We need the pressure wall in the middle of a steriliser's lid. It closes a ring's bore and carries the lock's spindle. Heights are from the ring's underside, radii from its axis.

- The wall closes a 388 mm bore in a 316L ring, for good and steam-tight. Near the bottom of the bore a conical step, from radius 194 at height 6.7 to radius 193 at height 2.9, supports its edge.
- The spindle stands in the middle, on a flat foot 40 mm across at height 31.
- A round socket, 22 mm in diameter, passes through the wall at radius 135, parallel to the axis.
- The lock's wheel and pins come down to height 35 in the middle, 33 at radius 45 and 29 beyond radius 155.
- Saturated steam acts from below: 2.4 bar and 138 °C in use, 2.7 bar when the safety valve opens.
- The steam side must be easy to wipe and resist corrosion.
- Quantity: 300 a year.

A wall 388 mm across under steam pressure should be curved. Flat, 4 mm thick and clamped at its edge, it would see 0.75 x 0.24 x 194² / 4² = 423 MPa at 2.4 bar. Bulged 24 mm, it has a radius of 771 mm, and the membrane stress is 0.24 x 771 / (2 x 4) = 23 MPa. Bending near the welded edge comes on top.

Spinning suits the shape: one wall thickness, one easy curve and a simple former, which 300 a year can pay for. The material is 316L, electropolished, for steam and for welding to the ring.

The middle is flat over 50 mm, so the spindle's 40 mm foot lies on metal all round and stands square. The top there is at height 31, 4 mm below the moving parts.

The edge is cut square to the wall and lies on the ring's conical step. The socket's hole is drilled after spinning, at 22.2 mm, so the socket slips in with 0.1 mm a side for welding.

The model, in FreeCAD:

```python
"""Dome, drawn crown down: z = 0 is the middle of its steam side, at the brief's height 27, and z points down in the lid."""

import FreeCAD as App
import Part
from FreeCAD import Vector
from math import asin, cos, radians, sin, sqrt

G14 = (13.157, 1.337, 11.8)
FLAT_R = 25
BOSS_PLAY = 0.2
BOLT_BOSS = (22, 14, G14, 13)
RING_BORE = 388
DOME_RISE = 24
DOME_T = 4
BOLT_R = 135
BOLT_ANGLE = -11


def polar(r, angle):
    return r * cos(radians(angle)), r * sin(radians(angle))


def dome_line(out):
    """The lid dome's section, crown down, from its middle to its rim."""
    rim = RING_BORE / 2
    radius = (rim**2 - FLAT_R**2) / (2 * DOME_RISE)
    centre = sqrt(radius**2 - FLAT_R**2)
    r = radius + out
    flat = Vector(sqrt(r**2 - (centre + out)**2), 0, -out)
    end_angle = asin(rim / (radius + DOME_T))
    mid_angle = (asin(flat.x / r) + end_angle) / 2
    mid = Vector(r * sin(mid_angle), 0, centre - r * cos(mid_angle))
    end = Vector(r * sin(end_angle), 0, centre - r * cos(end_angle))
    return Vector(0, 0, -out), flat, mid, end


def spun(section, t):
    inner, outer = section(0), section(t)
    profile = Part.Wire([
        Part.makeLine(inner[0], inner[1]),
        Part.Arc(inner[1], inner[2], inner[3]).toShape(),
        Part.makeLine(inner[3], outer[3]),
        Part.Arc(outer[3], outer[2], outer[1]).toShape(),
        Part.makeLine(outer[1], outer[0]),
        Part.makeLine(outer[0], inner[0]),
    ])
    return Part.Face(profile).revolve(Vector(0, 0, 0), Vector(0, 0, 1), 360)


DOME_PORT = polar(BOLT_R, -BOLT_ANGLE)

dome = spun(dome_line, DOME_T)
port = Part.makeCylinder(
    (BOLT_BOSS[0] + BOSS_PLAY) / 2,
    DOME_RISE + 2 * DOME_T,
    Vector(*DOME_PORT, -DOME_T - 1),
)

result = dome.cut(port)
Part.show(result)
```
